- Two of these carry a removable paddle that stops the outer solar modules from sliding out of a rack. The paddle is pulled out by hand for loading.
- Datum: the inside of the rack post's outer wall; distances run inward, toward the paddle.
- The post is hollow, with 2 mm walls. Its inner wall's outer face is at 78 mm and has an 18 mm hole for the part.
- The outer wall has a 10 mm hole for an M8 thumb screw, 20 mm long under its head. The screw must draw the part tight against that wall.
- The paddle's face, to which the part is welded, is at 133 mm. The paddle's middle is at 173 mm.
- Load: three 30 kg modules in an emergency stop, 150 N on the paddle, across the part.
- It is powder coated with the paddle.
- 600 a year.

A plain round bar is enough. Each pin takes 75 N at the paddle's middle, 95 mm from the post's inner wall, which makes 7 N m. A 16 mm bar has a modulus of 402 mm³, so the stress is about 18 MPa in S235. With its coating it still slides easily into the 18 mm hole.

The pin is sawn to 133 mm, so its end meets the post's outer wall. The thumb screw pulls it against that wall, and the joint is clamped rather than hanging in the loose hole.

The M8 thread is 28 mm deep, more than the 18 mm that the screw reaches past the wall. It ends well short of the inner wall, so the bar is solid where it bends most. After sawing, that end is tapped. Its edge would be sharp as sawn, and a hand meets it whenever the paddle is out, so it is broken by 0.3 mm before coating. The thread is plugged while the paddle is coated, or the powder would keep the thumb screw from turning in by hand.

The model, in CadQuery:

```python
"""Paddle pin. z = 0 is the inside of the post's outer wall; the paddle lies toward -z."""

import cadquery as cq

RACK_HALF_W = 975
RACK_WALL = 2
PADDLE_X = 800
PADDLE = (80, 40, 270)
PADDLE_PIN_D = 16
PADDLE_PIN_L = RACK_HALF_W - RACK_WALL - PADDLE_X - PADDLE[0] / 2
THUMB_SCREW = (8, 20, 30, 6)
POST_TAP_DEPTH = 28
EDGE_BREAK = 0.3  # on the end that a hand can meet, dressed before coating

result = (
    cq.Workplane("XY")
    .circle(PADDLE_PIN_D / 2)
    .extrude(-PADDLE_PIN_L)
    .faces(">Z")
    .edges()
    .chamfer(EDGE_BREAK)
    .copyWorkplane(cq.Workplane("XY"))
    .circle(THUMB_SCREW[0] / 2)
    .cutBlind(-POST_TAP_DEPTH)
)
```
